- End fitting for a tubular pressure housing used at 50 m (0.5 MPa outside). One sits at each end of the tube.
- Tube: its bore is 104 mm for the first 22 mm, with a lead-in at the mouth, and 102 mm beyond.
- Outer face: takes either a flat cap with a pilot 85.8 mm across and 3 mm long, or a clear dome with a rim 106 mm across, under a clamping ring. Both are held by six M3 screws on a 130 mm circle, one straight up, reaching 7.2 mm in. The joint must be watertight and reopen often.
- Tube side: a bracket with two M4 screws on a 65 mm radius, 30° either side of straight down, reaching 6 mm in.
- An electronics tray slides in blind through the tube. Its round end, 85.2 mm across with its edge bevelled by 1.5 mm all round, must find its way into the opening and rest there.
- 20 a year, for fresh and chlorinated water.

Two seals of different kinds meet here, and both want turned surfaces, so this is a lathe part in 6061 with the screw holes added afterwards.

A spigot, 103.8 mm across and 20 mm long, enters the tube. It has two grooves, 4 mm wide, that squeeze a 3 mm cord by 20%; the second ring backs up the first. A groove in the outer face, 2.4 mm deep from 92 to 100 mm diameter, seals cap or dome the same way. Outside pressure only presses that joint tighter, so six M3 screws are enough.

The rim is 142 mm across and 8 mm thick. M3 and M4 threads share the 130 mm circle without meeting, since the M4 pair falls midway between M3 screws.

The bore is 86 mm. At the spigot's end a cone at 30° to the axis widens it to 101 mm and lifts the tray's end into place. About 1.8 mm of metal remains between that cone and the inner groove.

The part in FreeCAD (millimetres):

```python
"""End flange of a pressure housing. The outer face lies on z = 0, z runs into the tube and y is up."""

import math
import FreeCAD as App
import Part
from FreeCAD import Vector

EDGE = 0.5  # chamfer
SIDES = (1, -1)


def polar(r, degrees):
    return r * math.cos(math.radians(degrees)), r * math.sin(math.radians(degrees))


UPPER = dict(seat=104, bore=86, flange=142, flange_t=8, circle=130, mount_r=65, face_ring=92)  # diameters, but for the thickness flange_t and the radius mount_r
SPIGOT_L = 20
SPIGOT_PLAY = 0.2
FUNNEL = (1.5, 30)  # wall at the spigot's end before its chamfer, and angle to the axis of the cone that lifts the tray into the flange's bore
GROOVE = (4, 2.4)  # width and depth for a 20% squeeze
GROOVE_AT = (3.5, 11)  # from the flange's shoulder
CAP_SCREWS = 6
MOUNT_ANGLE = 30  # of the two screws that hold a flange, from straight down


def section(*corners):
    """Half the section of a round piece, from corners (r, z)."""
    points = [Vector(r, 0, z) for r, z in corners]
    return Part.Face(Part.makePolygon(points + points[:1]))


def revolved(face):
    return face.revolve(Vector(0, 0, 0), Vector(0, 0, 1), 360)


def mount_holes(housing):
    return [polar(housing["mount_r"], 270 + s * MOUNT_ANGLE) for s in SIDES]


def cap_screw_holes(housing):
    return [polar(housing["circle"] / 2, 90 + 360 / CAP_SCREWS * k) for k in range(CAP_SCREWS)]


def funnel_of(housing):
    """Radius at the mouth and length of the cone in a flange's spigot."""
    mouth = (housing["seat"] - SPIGOT_PLAY) / 2 - FUNNEL[0]
    return mouth, (mouth - housing["bore"] / 2) / math.tan(math.radians(FUNNEL[1]))


housing = UPPER

t, rim, bore, spigot = housing["flange_t"], housing["flange"] / 2, housing["bore"] / 2, (housing["seat"] - SPIGOT_PLAY) / 2
end, root, (mouth, cone) = t + SPIGOT_L, housing["seat"] / 2 - GROOVE[1], funnel_of(housing)
flange = revolved(section((bore + EDGE, 0), (rim - EDGE, 0), (rim, EDGE), (rim, t - EDGE), (rim - EDGE, t), (spigot, t), (spigot, end - 1), (spigot - 1, end),
                          (mouth, end), (bore, end - cone), (bore, EDGE)))
for z in GROOVE_AT:
    flange = flange.cut(revolved(section((root, t + z), (rim, t + z), (rim, t + z + GROOVE[0]), (root, t + z + GROOVE[0]))))
ring = housing["face_ring"] / 2
flange = flange.cut(revolved(section((ring, 0), (ring + GROOVE[0], 0), (ring + GROOVE[0], GROOVE[1]), (ring, GROOVE[1]))))
for x, y in cap_screw_holes(housing):
    flange = flange.cut(Part.makeCylinder(3 / 2, t + 2, Vector(x, y, -1)))
for x, y in mount_holes(housing):
    flange = flange.cut(Part.makeCylinder(4 / 2, t + 2, Vector(x, y, -1)))

result = flange
Part.show(result)
```
